Two red eyes, each 4 mm across, shine from the crown of a toy spider's head, and are fitted from inside before the head goes on. The head shell is 1.2 mm thick there and has a round hole of 3.96 mm on the left and a slot of 4.26 × 3.96 mm on the right, 14.4 mm apart; its skin is about 4 mm above our datum, the level just over the gear case. Midway between the holes a 1.6 mm post of the shell ends 1.2 mm above the datum, and the eyes must stay put between post and case when a child presses on them; 100,000 sets are needed a year.

Two loose lenses would have to be handled and held one by one, so both stand on one bar, moulded in clear red polycarbonate. The bar is 14.4 mm long between the lens centres, 2 mm wide and 1.1 mm thick, which leaves 0.1 mm under the post. The gear case backs it from below.

The lenses are plain 4 mm cylinders, 0.04 mm tight in the holes. That only has to hold them until the head is on. The round hole places the piece, and the slot leaves ±0.13 mm for the pitch, so both lenses can be alike and the piece fits either way round.

Each cylinder is 3.45 mm high and ends in a half sphere, which stands out of the skin. A tapered core of 1.5 mm from behind thins the lens, so that it cools evenly and sinks less. Bar, lenses and cores all draw along one line, so a plain two-part mould is enough.

The part in build123d (millimetres):

```python
"""Top eyes. Two lenses on a bar, which lies between the gear case and a post of the head shell."""

import math
from build123d import *

THIN = 1.1                          # inner walls
TOP_EYE, TOP_EYE_D = (7.2, -9.3, 29.1), 4
EYE_BAR_Z = 25.65
Z = Vector(0, 0, 1)


def rod(at, way, d, length, draft=0):
    """A round bar from a point along a direction; with draft it grows on its way."""
    plane = Plane(Vector(at), z_dir=Vector(way))
    if draft:
        return Solid.make_cone(d / 2, d / 2 + length * math.tan(math.radians(draft)), length, plane)
    return Solid.make_cylinder(d / 2, length, plane)


def both_sides(*shapes):
    return [*shapes, *(shape.mirror(Plane.YZ) for shape in shapes)]


across, height = TOP_EYE[0], TOP_EYE[2] - EYE_BAR_Z
with BuildPart() as eyes:
    Box(2 * across, 2, THIN, align=(Align.CENTER, Align.CENTER, Align.MIN))
    add(both_sides(rod((across, 0, 0), Z, TOP_EYE_D, height)))
    with Locations((across, 0, height), (-across, 0, height)):
        Sphere(TOP_EYE_D / 2, arc_size1=0, align=(Align.CENTER, Align.CENTER, Align.MIN))
    add(both_sides(rod((across, 0, height + 0.5), -Z, 1.5, height + 1, 3)), mode=Mode.SUBTRACT)     # cored from behind

result = eyes.part
```
